A chromatography column is stored wet, and each of its two steel ports must be closed by fingers alone, with up to 400 N mm. Depths are from the port's face: 10-32 UNF thread (4.83 mm, pitch 0.794 mm) to 6.2 mm, full for the first 5 mm; a 4.05 mm bore to 7.4 mm; a sealing cone, 40° included, from 2.6 mm across at 7.4 mm to 1.85 mm at 8.4 mm; a 1.85 mm run-out to 8.7 mm; then a 1.65 mm pilot with its floor at 11 mm. Above the face, a soft cover leaves room 13.5 mm across and 8.2 mm high. The liquid is water with methanol or acetonitrile, at 5 to 60 °C, and 10,000 plugs are needed a year.

The plug has to seal on the cone and nowhere else. Its 40° nose is 1.9 mm across at the tip, so it wedges in the cone with 0.02 mm of squeeze a side and stops 0.3 mm short of the pilot's rim and 2.6 mm short of its floor. The head stays 0.8 mm off the port's face.

PEEK withstands the solvents and yields enough to seal on steel. The shank is solid: at the 3.8 mm neck, 400 N mm gives 16T/πd³ = 37 MPa of shear, against roughly 50 MPa for PEEK. About 5 turns of thread engage.

The head is 11 mm across and 7.2 mm high, with twelve flutes 0.5 mm deep for the fingers. It is injection moulded, so the head is cored to a wall of about 1.6 mm, 1.0 to 1.2 mm at the flutes, with 1° draft and 0.5 mm root radii. The mould parts under the head, which keeps the seam off the sealing cone. The shank's cavity has to turn to unscrew from the thread, while the flutes hold the head still.

The model, in CadQuery:

```python
"""Port plug, in place: the port's face is at z = 13, and +z points out of the port."""

from math import radians, tan
import cadquery as cq

CONE = 20  # half angle of the port's cone
TAPER = tan(radians(CONE))
PORT_FACE = 13
PORT_D = 4.83
PORT_CORE_L = 7.4
PORT_CONE_D = 2.6
PILOT_D = 1.65
PORT_CONE_TOP = PORT_FACE - PORT_CORE_L
PILOT_TOP = PORT_CONE_TOP - (PORT_CONE_D - PILOT_D) / 2 / TAPER
PLUG_TIP_D, PLUG_NECK_D, PLUG_SQUEEZE = 1.9, 3.8, 0.02
PLUG_TIP = PILOT_TOP + ((PLUG_TIP_D - PILOT_D) / 2 - PLUG_SQUEEZE) / TAPER
PLUG_NECK = PLUG_TIP + (PLUG_NECK_D - PLUG_TIP_D) / 2 / TAPER
PLUG_THREAD_FROM, PLUG_HEAD, PLUG_TOP = PORT_FACE - 4.4, PORT_FACE + 0.8, PORT_FACE + 8
PLUG_HEAD_D, PLUG_WALL = 11, 1.6
FLUTES, FLUTE_D, FLUTE_DEPTH, PLUG_ROOT_R, PLUG_DRAFT = 12, 1.6, 0.5, 0.5, 1


def half_section(*points):
    """A half section about Z, from (diameter, z) corners."""
    return cq.Workplane("XZ").polyline([(d / 2, z) for d, z in points]).close()


def ring_at(z, d):
    """Selects the edges at height z that lie within diameter d."""
    r = d / 2 + 0.1
    return cq.selectors.BoxSelector((-r, -r, z - 0.1), (r, r, z + 0.1), boundingbox=True)


shank = half_section(
    (0, PLUG_TIP), (PLUG_TIP_D, PLUG_TIP), (PLUG_NECK_D, PLUG_NECK),
    (PLUG_NECK_D, PLUG_THREAD_FROM - (PORT_D - PLUG_NECK_D) / 2), (PORT_D, PLUG_THREAD_FROM),
    (PORT_D, PLUG_HEAD), (0, PLUG_HEAD),
).revolve(360, (0, 0, 0), (0, 1, 0))

head = (
    cq.Workplane("XY", origin=(0, 0, PLUG_HEAD))
    .circle(PLUG_HEAD_D / 2)
    .extrude(PLUG_TOP - PLUG_HEAD, taper=PLUG_DRAFT)
)
# The flutes widen upwards with the draft and run out past the top
flutes = (
    cq.Workplane("XY", origin=(0, 0, PLUG_HEAD))
    .polarArray((PLUG_HEAD_D + FLUTE_D) / 2 - FLUTE_DEPTH, 180 / FLUTES, 360, FLUTES)
    .circle(FLUTE_D / 2)
    .extrude(PLUG_TOP - PLUG_HEAD + 1, taper=-PLUG_DRAFT)
)
plug = shank.union(head.cut(flutes))
plug = plug.edges(ring_at(PLUG_HEAD, PORT_D)).fillet(PLUG_ROOT_R)

# The head is cored to an even wall
core = (
    cq.Workplane("XY", origin=(0, 0, PLUG_TOP))
    .circle(PLUG_HEAD_D / 2 - PLUG_WALL)
    .extrude(PLUG_HEAD + PLUG_WALL - PLUG_TOP, taper=PLUG_DRAFT)
)
plug = plug.cut(core)
plug = plug.edges(ring_at(PLUG_HEAD + PLUG_WALL, PLUG_HEAD_D - 2 * PLUG_WALL)).fillet(PLUG_ROOT_R)

result = plug
```
